Between a handle's crank and a tapped fork, this part passes 1.3 kN of push or pull and sets the drive's length. The crank's pin, 8 mm thick, is the datum. The crank is a 6 mm plate beside the part, with a hub of 14 mm radius centred 18 mm from the pin; at the end of travel the part lies across that hub. The fork's axis runs 0.8 mm inside the plate's near face, and 4.4 mm is free on the pin between that face and a washer. A guard leaves 12 mm free beyond the pin on the side away from the hub. The fork is tapped M10 x 1 over 9 mm; its outer face stands 68 to 88 mm from the pin, an 8.4 mm lock nut goes against it, and 45 mm are free behind the thread. 3,000 a year, for indoor use.

The length is set by turning the part in the fork, so a 10 mm bar of mild steel gets an M10 x 1 thread at one end. The thread runs from 50 to 115 mm from the pin. It leaves room for the lock nut at the shortest setting and still fills the fork at the longest.

The other end must lie beside the crank's hub, where a round bar would hit the plate. I press the bar flat to one side, to 4 mm. Its metal spreads to 19.6 mm, the same 78 mm² as before. The flat runs 36 mm from the pin toward the fork, past the hub's far side at 18 + 14 = 32 mm.

The eye is 8.2 mm wide. Beside it 45.6 mm² remains, so 1.3 kN makes only 29 MPa. The end stops 10 mm beyond the pin, with corners rounded at 9 mm, to pass inside the guard. Zinc plating finishes it.

CAD program (FreeCAD, mm):

```python
"""Rod. Along z from its eye, which is pressed flat to one side."""

import FreeCAD as App
import Part
from FreeCAD import Vector

PLAY = 0.2
ROD_D = 10
ROD_L = 125
ROD_FLAT, ROD_EYE, EYE_W, EYE_T, EYE_R = 46, 10, 19.6, 4, 9  # the round end passes inside the guard
THROW_PIN_D = 8

flat, neck = ROD_FLAT - ROD_EYE, 1.2 * ROD_D

eye_profile = Part.makePlane(EYE_W, EYE_T, Vector(-EYE_W / 2, ROD_D / 2 - EYE_T, flat))
bar_profile = Part.Wire(Part.makeCircle(ROD_D / 2, Vector(0, 0, flat + neck)))
transition = Part.makeLoft([eye_profile.OuterWire, bar_profile], True)

eye = Part.makeBox(EYE_W, EYE_T, ROD_FLAT, Vector(-EYE_W / 2, ROD_D / 2 - EYE_T, -ROD_EYE))
bar = Part.makeCylinder(ROD_D / 2, ROD_L - ROD_FLAT - neck, Vector(0, 0, flat + neck))

top = [e for e in bar.Edges if e.CenterOfMass.z > ROD_L - ROD_EYE - 0.01]
bar = bar.makeChamfer(1, top)
corners = [e for e in eye.Edges
           if e.CenterOfMass.z < -ROD_EYE + 0.01 and e.BoundBox.YLength > EYE_T / 2]
eye = eye.makeFillet(EYE_R, corners)

rod = eye.fuse([transition, bar])
hole = Part.makeCylinder((THROW_PIN_D + PLAY) / 2, 2 * ROD_D, Vector(0, -ROD_D, 0), Vector(0, 1, 0))

result = rod.cut(hole)
Part.show(result)
```
